Surplus liquid leaves a rotating compost drum through an opening low in its wall, and this part keeps the solids in. The drum is 456 mm across outside, in 5 mm HDPE. The opening is 100 mm round the curve and 130 mm along the axis, and the cover goes on from outside. Inside lies up to 223 mm of wet compost at 0.7 kg a litre, which presses on the opening with about 20 N. It is wet with urine all its life and gets scraped clean now and then. Leakage round the edge does no harm, as the liquid is meant to come out there. Plan on 3,000 a year.

Twenty newtons is little, so corrosion and cleaning decide the design. I use 0.8 mm stainless 316L, cut by laser and rolled to the drum's 228 mm radius; that needs no press tool. The cheaper 304 won't do: urine holds some 3 to 6 g of chloride a litre, and 304 can pit from about 0.2 g, first in the crevice under the overlap. 316L resists it better, but its own limit in a crevice is about 1 g, so it too can pit there, only later. The overlap hides such pits: take the screen off now and then to look, and fit a new one before they go through.

There are 39 slots of 3 × 36 mm, in three rows of 13, all within the opening. They run along the drum's axis. The webs between them are about 4 mm wide, and 6 mm bridges separate the rows.

The sheet is 170 mm long and about 143 mm round the curve. It overlaps the opening by 20 mm or more on every side, which leaves room for one screw in each corner. No gasket is needed.

The model, in CadQuery:

```python
"""Screen."""

import math
import cadquery as cq


def tan(a):
    return math.tan(math.radians(a))


SMALL_CLEAR = 4.5
DRUM_REAR_R = 228
SCREEN_Y = 661
SCREEN_L = 170
SCREEN_ARC = 36
SCREEN_T = 0.8
SCREEN_SLOT, SCREEN_SLOT_PLACES = (3, 36), [(1.8 * k, y) for k in range(-6, 7) for y in (-42, 0, 42)]  # degrees, along the drum
SCREEN_SCREWS = [(s * (SCREEN_ARC / 2 - 2.5), k * (SCREEN_L / 2 - 10)) for s in (1, -1) for k in (1, -1)]


def across(y):
    """A workplane across the product at y, as seen from the front."""
    return cq.Workplane("XZ", origin=(0, y, 0))


def on_drum(angle, radius, y):
    """On the drum's wall, clockwise from the top as seen from the front."""
    return cq.Location((0, 0, 0), (0, 1, 0), angle) * cq.Location((0, y, radius))


SCREEN_SEATS = [on_drum(180 + a, DRUM_REAR_R + SCREEN_T, SCREEN_Y + y) for a, y in SCREEN_SCREWS]

sector = (
    across(SCREEN_Y + SCREEN_L / 2)
    .polyline([(0, 0), (-300 * tan(SCREEN_ARC / 2), -300), (300 * tan(SCREEN_ARC / 2), -300)])
    .close()
    .extrude(SCREEN_L)
)
slots = (
    cq.Workplane("XY")
    .pushPoints([on_drum(180 + a, DRUM_REAR_R, SCREEN_Y + y) for a, y in SCREEN_SLOT_PLACES])
    .box(*SCREEN_SLOT, 4)
)
screw_holes = cq.Workplane("XY").pushPoints(SCREEN_SEATS).cylinder(6, SMALL_CLEAR / 2)

result = (
    across(SCREEN_Y + SCREEN_L / 2)
    .circle(DRUM_REAR_R + SCREEN_T)
    .circle(DRUM_REAR_R)
    .extrude(SCREEN_L)
    .intersect(sector)
    .cut(slots)
    .cut(screw_holes)
)
```
